Job: the moving iron of a short-circuit release. At about 260 A the coil pulls it 3.5 mm down onto a fixed core of 4.1 mm diameter, and on the way it must press down a trip fork.

Take the core's top face as zero, up as positive.
- Guide sleeve: bore 4.35 mm at zero, 4.55 mm at its top, 10.5 mm up.
- Return spring: stands on the sleeve, 4.5 mm inside and 5.3 mm outside, and needs 6.2 mm of length at rest to give 1.9 N.
- Fork: two prongs, 5.8 mm apart inside and 8.8 mm over the outside, crests at 14.35 mm. They must go down at least 0.5 mm.
- A plastic striker pin of 1.8 mm diameter comes up through the core and must be held in the plunger; at rest its end is at 7.7 mm.
- Steelwork above starts at 21.1 mm.

We use 900,000 a year.

A moving iron wants soft, low-carbon steel, and a headed pin of this size in such numbers is cold headed. C10C serves both, with zinc plating against rust.

The shank is 4.1 mm, the same as the core, and slides in the sleeve with at least 0.25 mm of clearance. At rest its foot stands at 3.5 mm and the head's underside at 16.7 mm, which makes the shank 13.2 mm long and gives the spring its 6.2 mm.

The head is 8 mm across, so it covers the spring and laps each prong by 1.1 mm. It meets the fork after 2.35 mm and pushes it 1.15 mm further, more than twice the 0.5 mm needed. At 1.2 mm thick the head ends at 17.9 mm, clear of the steelwork.

A blind bore of 1.71 mm, 4.2 mm deep, is formed in the foot. It grips the 1.8 mm striker by a press fit.

The model, in FreeCAD:

```python
"""Plunger, at rest. Z points up, and the core's top face, the brief's zero, is at Z = 45.3 mm."""

import FreeCAD as App
import Part
from FreeCAD import Vector

PRESS = 0.09
HEAD_Z = 62
STROKE = 3.5
STRIKER_D = 1.8
STRIKER_TOP = 53
PLUNGER_D = 4.1
HEAD_D = 8
HEAD_T = 1.2
CORE_TOP = 45.3


def disc(d, z0, z1):
    """A round boss or hole along Z."""
    return Part.makeCylinder(d / 2, z1 - z0, Vector(0, 0, z0))


foot = CORE_TOP + STROKE
plunger = disc(PLUNGER_D, foot, HEAD_Z)
plunger = plunger.fuse(disc(HEAD_D, HEAD_Z, HEAD_Z + HEAD_T))
plunger = plunger.cut(disc(STRIKER_D - PRESS, foot, STRIKER_TOP))

result = plunger.removeSplitter()
Part.show(result)
```
